A pool robot's pump may run only under water. Two metal contacts through the floor of its sealed housing sense that, and this is one of them.

Depths run inward from the housing's outer face, on the contact's axis:

- a gland 6.4 mm across and 2 mm deep, with a 7 mm mouth, for an O-ring of 4 x 1.5 mm;
- a 4.16 mm hole to 4.3 mm, narrowing to 3.2 mm, which ends at 8 mm;
- inside, a solder tag 0.3 mm thick and an M3 lock nut 3.9 mm high.

The contact must be held from outside while the nut is tightened. It may stand out by no more than 6 mm. It carries only a small sensing current, in chlorinated water at up to 2 m. The next contact is 22 mm away. We need 100,000 a year.

The contact is also the fastener and half of the seal, so it becomes a headed stud in 316 stainless. It is bare to the water, and a plated metal would lose its coat.

The O-ring needs a smooth track, so the first 4 mm under the head are a plain 4 mm shank. In the 6.4 mm gland the 1.5 mm cord is squeezed to 1.2 mm, a fifth. A cone then leads down to the M3 end. The ring slips over the thread and up the cone without being cut.

The stud is 14 mm long. Hole, tag and nut take 12.2 mm, so the thread passes right through the nut's locking ring.

The head is 8.4 mm across, which covers the gland's mouth, and 2 mm high. Its slot, 1 mm wide and deep, takes a screwdriver while the nut is tightened. At 100,000 a year the stud is headed from wire and its thread rolled.

The part in build123d (millimetres):

```python
"""Water probe, drawn head up; in the robot its head points down. z = 0 lies on the housing's outer face and z runs outward, so depths are negative; the O-ring slips over the thread and up the cone."""

from build123d import *

PROBE_D, PROBE_SHANK, PROBE_L, PROBE_HEAD, PROBE_HEAD_H, PROBE_SLOT = 4, 4, 14, 8.4, 2, 1  # a stud with a plain shank for the O-ring, and M3 for the lead's tag
PROBE_BLANK = 2.68
PROBE_THREAD = 7.5
DOWN = (Align.CENTER, Align.CENTER, Align.MAX)


def turned(points, angle=360):
    """The outline of (r, z) points, turned about z."""
    return Solid.revolve(Face(Wire.make_polygon([(r, 0, z) for r, z in points])), angle, Axis.Z)


r, head, cone = PROBE_D / 2, PROBE_HEAD / 2, -PROBE_SHANK - 1.2
with BuildPart() as probe:
    add(turned([(0, -PROBE_L), (1.15, -PROBE_L), (1.5, 0.35 - PROBE_L), (1.5, -PROBE_THREAD), (PROBE_BLANK / 2, -PROBE_THREAD), (PROBE_BLANK / 2, cone), (r, -PROBE_SHANK), (r, 0),
                (head, 0), (head, PROBE_HEAD_H - 0.4), (head - 0.4, PROBE_HEAD_H), (0, PROBE_HEAD_H)]))
    with Locations((0, 0, PROBE_HEAD_H)):
        Box(PROBE_HEAD, PROBE_SLOT, PROBE_SLOT, align=DOWN, mode=Mode.SUBTRACT)

result = probe.part
```
